- Body of a servo motor: holds the stator, sheds its heat and joins the front flange to the rear bearing's plate. 3,000 a year.
- Lengths run back from the front face; the rear face is at 172 mm.
- Stator: 160.3 mm across, from 32 to 132 mm, entered from the rear. Must hold 70 N m at 110 °C. A notch in its top takes a 6 mm pin at 77 mm.
- Both ends: spigots 160.96 mm across, 7 mm long, with O-rings; eight M8 screws at (±78, ±47) and (±47, ±78) mm; a 4 mm dowel 85 mm above the axis, standing out 4 mm.
- On top: connector base 41 mm square, centred at 148.5 mm, M3 holes 32 mm apart; three 3.2 mm leads and an M4 earth screw under it.
- Stay inside a 180 mm square. M12 cap screws on the diagonals, 100 mm from the axis, need access from behind.
- At least 172 W, from the winding alone, to shed in still air at 40 °C.
- A 73 mm brake housing needs the same end joints, in equal numbers.

The section can stay constant over the whole length, and the brake housing can share it. That points to one 6063-T6 extrusion, sawn to two lengths.

- **Outline:** a cross 180 mm over its arms and 113 mm wide, so the corner screws stay reachable.
- **Cooling:** 17 fins on each side and below. The top has a 48 mm flat for the connector, with four fins either side. This is not enough alone: painted black and at 110 °C, the housing sheds about 1 kW/m² in still air at 40 °C, or 120 W from its 0.12 m² outline, and the narrow gaps between the fins add little. That is 52 W short of the winding's 172 W. So the rest leaves through the front flange: the steady torque is rated with the motor on a painted steel plate 550 mm square and 30 mm thick, or on a machine face that draws as much, as is common for servo motors. The plate has to take those 52 W and the iron loss, about 100 W at 1500 rpm (6 kg of sheet at 125 Hz and 16 W/kg): 152 W in all. Its 0.57 m² of free surface sheds about 0.27 kW/m² at 65 °C, or 154 W. The way there, through the housing, the bolted joints and the plate, costs about 35 K, which makes 100 °C at the housing. But there the housing itself sheds only about 100 W, and the plate has to take more; the two balance near 105 °C, and 110 °C leaves 5 K in hand. The front face stays free of paint for this. The data sheet must name the plate beside the torque: without it, the steady torque comes down by at least a sixth near standstill, and by about two thirds at 1500 rpm, where the iron loss leaves the winding only 20 W of the 120 W (√(20/172) = 0.34).
- **Screws:** eight 6.8 mm holes come with the extrusion and are tapped M8, 21 mm deep, at each end.
- **Bore:** extruded at 157 mm, then bored to 160 H7 for the stator. This leaves a 1.5 mm shoulder at 32 mm. Behind the stator it opens to 161 mm, so the stack passes freely.
- **Grip:** the fit is at least 0.25 mm tight cold. Aluminium outgrows steel by 0.16 mm at 110 °C, so 0.09 mm remains; the pin backs it up.

A 24 x 12 mm slot lets the leads out.

The model, in CadQuery:

```python
"""Stator housing.

z = 0 is the front face, and the body runs back to z = -172; y is up.
The Z_ values, POWER[0], EARTH_AT[1] and RATING_LABEL[0] (which also places the stator pin) count from the motor's mounting face, 20 mm ahead of the front face.
"""

from math import radians, tan
import cadquery as cq

FRAME = 180
HALF = FRAME / 2
ARM = 113                  # width of each finned side
BARREL_R, RECESS_R = 87.5, 3.5   # the barrel shows in the four corner recesses
FIN_ROOT_R = 87
FIN_T, EDGE_FIN_T, FIN_R = 2, 2.6, 0.6
FINS = (0, 5, 11, 17, 24, 31.5, 39.5, 47.5)   # from the middle of a side; the underside is like the sides
STRIP = 48                 # flat top for connectors and labels
GROOVE, GROOVE_PITCH, WALL_GROOVES, BARREL_GROOVES = 0.5, 1.8, 11, 7
TIE_AT, TIE_BOSS_R = (78, 47), 7              # M8 screws, two at each corner
TIES = [(sx * a, sy * b) for a, b in (TIE_AT, TIE_AT[::-1]) for sx in (1, -1) for sy in (1, -1)]
EXTRUDED_BORE = 157
TIE_WEB = (17, 15.5, 82.5)                    # length, width, reach: joins each screw boss solidly to barrel and fins
DOWEL_AT = (0, 85)
DOWEL_HOLE = 4.3
DOWEL_HOLE_DEPTH = 4.6
SEAT_D, SEAT_DEPTH = 161, 7.5                 # register at each end of a housing
LEAD = 0.5                 # lead-in chamfers
PITCH = {2: 0.4, 2.5: 0.45, 3: 0.5, 4: 0.7, 5: 0.8, 6: 1, 8: 1.25, 12: 1.75}
TAP_DRILL = {2: 1.6, 2.5: 2.05, 3: 2.5, 4: 3.3, 5: 4.2, 6: 5, 8: 6.8, 12: 10.2}
FLANGE_T = 20
HOUSING_L = 172
Z_HOUSING = -FLANGE_T
Z_MIDDLE = Z_HOUSING - HOUSING_L
TIE_THREAD = 21
SHEET = 0.5
SHEETS = 200
STACK = SHEET * SHEETS
Z_STACK = Z_HOUSING - 32
Z_STACK_END = Z_STACK - STACK
STATOR_D = 160
STATOR_PIN = (6, 12)
POWER = (-168.5, 41, 32, 4, 28)
LEAD_SLOT, Z_LEAD_SLOT, EARTH_AT = (24, 12), Z_MIDDLE + 14, (-7, POWER[0] + 12)
POWER_THREAD = 7
EARTH_THREAD = 6.4
RATING_LABEL = (-97, 49, 33)
SIDES = (0, 90, 180, 270)


def square_of(side):
    return [(sx * side / 2, sy * side / 2) for sx, sy in ((1, 1), (-1, 1), (-1, -1), (1, -1))]


def turned(points):
    """A turned profile of (radius, z) corners, revolved about z."""
    return cq.Workplane("XZ").polyline(points).close().revolve(360, (0, 0, 0), (0, 1, 0))


def drill_depth(size, thread):
    return thread + 2 * PITCH[size]


def blind_hole(d, depth):
    """A drilled hole with its 140 degree point, from z = 0 downward."""
    return turned([(0, 0), (d / 2, 0), (d / 2, -depth), (0, -depth - d / 2 * tan(radians(20)))])


def tapped_hole(size, thread):
    drilled = blind_hole(TAP_DRILL[size], drill_depth(size, thread))
    return drilled.union(cq.Workplane("XY").circle(size / 2).extrude(-thread))


def back_face(z, x=0, y=0):
    """A place on a face that looks away from the drive end."""
    return cq.Location((x, y, z), (1, 0, 0), 180)


def top_face(y, x, z):
    """A place on a face that looks up."""
    return cq.Location((x, y, z), (1, 0, 0), -90)


def turned_place(angle, x=0, y=0):
    """A place in the section, turned about the axis together with its side."""
    return cq.Location((0, 0, 0), (0, 0, 1), angle) * cq.Location((x, y, 0))


def rounded_rect(length, width):
    return cq.Sketch().rect(length, width).vertices().fillet(FIN_R).reset()


def plate_outline():
    inner = cq.selectors.BoxSelector((-BARREL_R, -BARREL_R, -1), (BARREL_R, BARREL_R, 1))
    return (
        cq.Sketch()
        .rect(FRAME, ARM)
        .rect(ARM, FRAME)
        .circle(BARREL_R)
        .clean()
        .vertices(inner)
        .fillet(RECESS_R)
        .reset()
    )


def corner_land():
    middle = ARM / 2 - 1 + HALF / 2
    return (
        plate_outline()
        .circle(BARREL_R + 2, mode="i")
        .push([(middle, middle)])
        .rect(HALF, HALF, mode="i")
        .reset()
    )


def housing_section():
    """The extrusion that both housings are sawn from."""
    fin = rounded_rect(30, FIN_T)
    edge_fin = rounded_rect(30, EDGE_FIN_T)
    strip = rounded_rect(STRIP, 20)
    land = corner_land()

    fins = [turned_place(side, HALF - 15, at)
            for side in SIDES for at in sorted({way * at for at in FINS for way in (1, -1)})
            if side != 90 or abs(at) > STRIP / 2]
    edge_fins = [turned_place(side, HALF - 15, way * (ARM - EDGE_FIN_T) / 2) for side in SIDES for way in (1, -1)]
    webs = [turned_place(side, TIE_WEB[2] - TIE_WEB[0] / 2, way * TIE_AT[1]) for side in SIDES for way in (1, -1)]
    wall_grooves = [turned_place(side, HALF - 2.5 - k * GROOVE_PITCH, way * ARM / 2)
                    for side in SIDES for way in (1, -1) for k in range(WALL_GROOVES)]
    step = GROOVE_PITCH / radians(BARREL_R)
    barrel_grooves = [turned_place(side + (k - BARREL_GROOVES // 2) * step, BARREL_R)
                      for side in (45, 135, 225, 315) for k in range(BARREL_GROOVES)]

    return (
        cq.Sketch()
        .circle(FIN_ROOT_R)
        .push(fins).each(lambda loc: fin.moved(loc))
        .push(edge_fins).each(lambda loc: edge_fin.moved(loc))
        .push([(0, HALF - 10)]).each(lambda loc: strip.moved(loc))
        .push(TIES).circle(TIE_BOSS_R)
        .push(webs).rect(*TIE_WEB[:2])
        # finely grooved corner recesses
        .push([turned_place(side) for side in SIDES]).each(lambda loc: land.moved(loc))
        .reset()
        .clean()
        .push(wall_grooves).regularPolygon(GROOVE, 4, mode="s")
        .push(barrel_grooves).regularPolygon(GROOVE, 4, mode="s")
        .push(TIES).circle(TAP_DRILL[8] / 2, mode="s")
        .reset()
        .clean()
    )


def housing_bore(length, rear_depth, shoulder):
    """Turned corners of a housing's bore, front to rear; the stator seat starts at shoulder."""
    r, raw = SEAT_D / 2, EXTRUDED_BORE / 2
    front = [(r + 2 * LEAD, 0), (r, -2 * LEAD), (r, -SEAT_DEPTH), (raw, -SEAT_DEPTH)]
    seat = rear_depth - length
    middle = [(raw, shoulder), (STATOR_D / 2, shoulder), (STATOR_D / 2, seat + 2 * LEAD)]
    return [*front, *middle, (r, seat), (r, 2 * LEAD - length), (r + 2 * LEAD, -length)]


STATOR_HOUSING_BORE = housing_bore(HOUSING_L, Z_STACK_END - Z_MIDDLE - 2 * LEAD, Z_STACK - Z_HOUSING)

housing = cq.Workplane("XY").placeSketch(housing_section()).extrude(-HOUSING_L)
housing = housing.cut(turned([(0, 0), *STATOR_HOUSING_BORE, (0, -HOUSING_L)]))

housing = housing.cut(cq.Workplane("XY").pushPoints(TIES).circle(4).extrude(-TIE_THREAD))
housing = housing.cut(cq.Workplane("XY", origin=(0, 0, -HOUSING_L)).pushPoints(TIES).circle(4).extrude(TIE_THREAD))

dowel_hole = blind_hole(DOWEL_HOLE, DOWEL_HOLE_DEPTH).val()
for place in (cq.Location((*DOWEL_AT, 0)), back_face(-HOUSING_L, *DOWEL_AT)):
    housing = housing.cut(cq.Workplane(obj=dowel_hole.moved(place)))

# way for the phase leads
lead_slot = cq.Workplane(cq.Plane(top_face(HALF, 0, Z_LEAD_SLOT - Z_HOUSING))).slot2D(*LEAD_SLOT).extrude(-14)
housing = housing.cut(lead_slot)

power_hole = tapped_hole(3, POWER_THREAD).val()
for x, z in square_of(POWER[2]):
    housing = housing.cut(cq.Workplane(obj=power_hole.moved(top_face(HALF, x, POWER[0] + z - Z_HOUSING))))

# earth screw
earth_hole = tapped_hole(4, EARTH_THREAD).val()
housing = housing.cut(cq.Workplane(obj=earth_hole.moved(top_face(HALF, EARTH_AT[0], EARTH_AT[1] - Z_HOUSING))))

# stator pin
pin_plane = cq.Plane(top_face(HALF, 0, RATING_LABEL[0] - Z_HOUSING))
housing = housing.cut(cq.Workplane(pin_plane).circle(STATOR_PIN[0] / 2).extrude(-STATOR_PIN[1]))

result = housing
```
